Needed: the anchor lug for the tilt cylinders of a welding positioner. Two lugs hold each cylinder's rear eye, and they stand on a sloping plate inside the arm.

From the pin's axis as datum:
- the plate's surface is 97 away, and flat for at least 130 to each side of the foot of the perpendicular;
- the plate is 10 thick, with a 12 mm diaphragm behind it in line with each lug;
- the pin is 50 mm, and the eye 60 wide and 100 across, with 3 free on each side;
- the cylinder's barrel begins 65 away and is 140 across, so it stands over the lugs' ends;
- two M10 screws for the pin's keeper lie 35 towards the plate and 35 to each side.

A cylinder pushes with up to 196 kN and pulls with 157, at 16° to 26° from the plate's normal. Bores are finished after the arm is welded. Yearly need: 120.

Half of 196 kN, 98 kN, comes on each lug. With 25 mm S355 the pin's pressure is 98,000 / (25 x 50) = 78 MPa. When the cylinder pulls, 78.5 kN hangs on the two 35 mm walls beside the bore, at 45 MPa.

The force leans by up to 26°, which tips the lug on its weld: 98 kN x sin 26° x 97 mm = 4.2 kN m. A foot 220 long keeps that to 21 MPa of bending and 16 of direct pressure in the lug. It still lies on the flat of the plate. A 7 mm fillet along each face gives the weld two throats of 5 in place of the lug's 25, so it bears 52 and 40 MPa, with 20 of shear: 94 together, against some 240 for fillets on S355. The sides rise 15 square from the foot, for the weld, and then run tangentially into a 60 radius round the pin, which clears the barrel by 5.

The outline is symmetrical, so a lug can face either way. It is plasma-cut, welded on, and only then bored and tapped.

CAD program (CadQuery, mm):

```python
"""Tilt lug."""

import math
import cadquery as cq

BOX_CORNER = 20
BOX_FLOOR = -200
BOX_T = 10
BOX_SLOPE = 65
TILT_FOOT = (180, -110)
PIN_D = 50
LUG_T = 25
LUG_R = 60
TILT_LUG_HALF = 110
KEEPER_SCREWS = [(-35, -35), (35, -35)]


def polar(radius, angle, centre=(0, 0)):
    return centre[0] + radius * math.cos(math.radians(angle)), centre[1] + radius * math.sin(math.radians(angle))


def heading(a, b):
    return math.degrees(math.atan2(b[1] - a[1], b[0] - a[0]))


def tangent(point, radius, side):
    """Where a line from the point touches a circle about the origin."""
    return polar(radius, heading((0, 0), point) + side * math.degrees(math.acos(radius / math.hypot(*point))))


TILT_LUG_ROOT = (TILT_FOOT[0] - BOX_CORNER) * math.sin(math.radians(BOX_SLOPE)) - (TILT_FOOT[1] - BOX_FLOOR) * math.cos(math.radians(BOX_SLOPE)) - BOX_T

corners = (-TILT_LUG_HALF, -TILT_LUG_ROOT), (TILT_LUG_HALF, -TILT_LUG_ROOT)
toes = [(x, y + 15) for x, y in corners]

# A cylinder's lug: its pin at the origin, its root toward -Y, tapped for the keeper.
plate = (
    cq.Workplane("XY")
    .moveTo(*corners[0])
    .lineTo(*corners[1])
    .lineTo(*toes[1])
    .lineTo(*tangent(toes[1], LUG_R, 1))
    .threePointArc((0, LUG_R), tangent(toes[0], LUG_R, -1))
    .lineTo(*toes[0])
    .close()
    .extrude(LUG_T)
)
pin_hole = cq.Workplane("XY").circle(PIN_D / 2).extrude(LUG_T)
screw_holes = cq.Workplane("XY").pushPoints(KEEPER_SCREWS).circle(10 / 2).extrude(LUG_T)

result = plate.cut(pin_hole).cut(screw_holes)
```
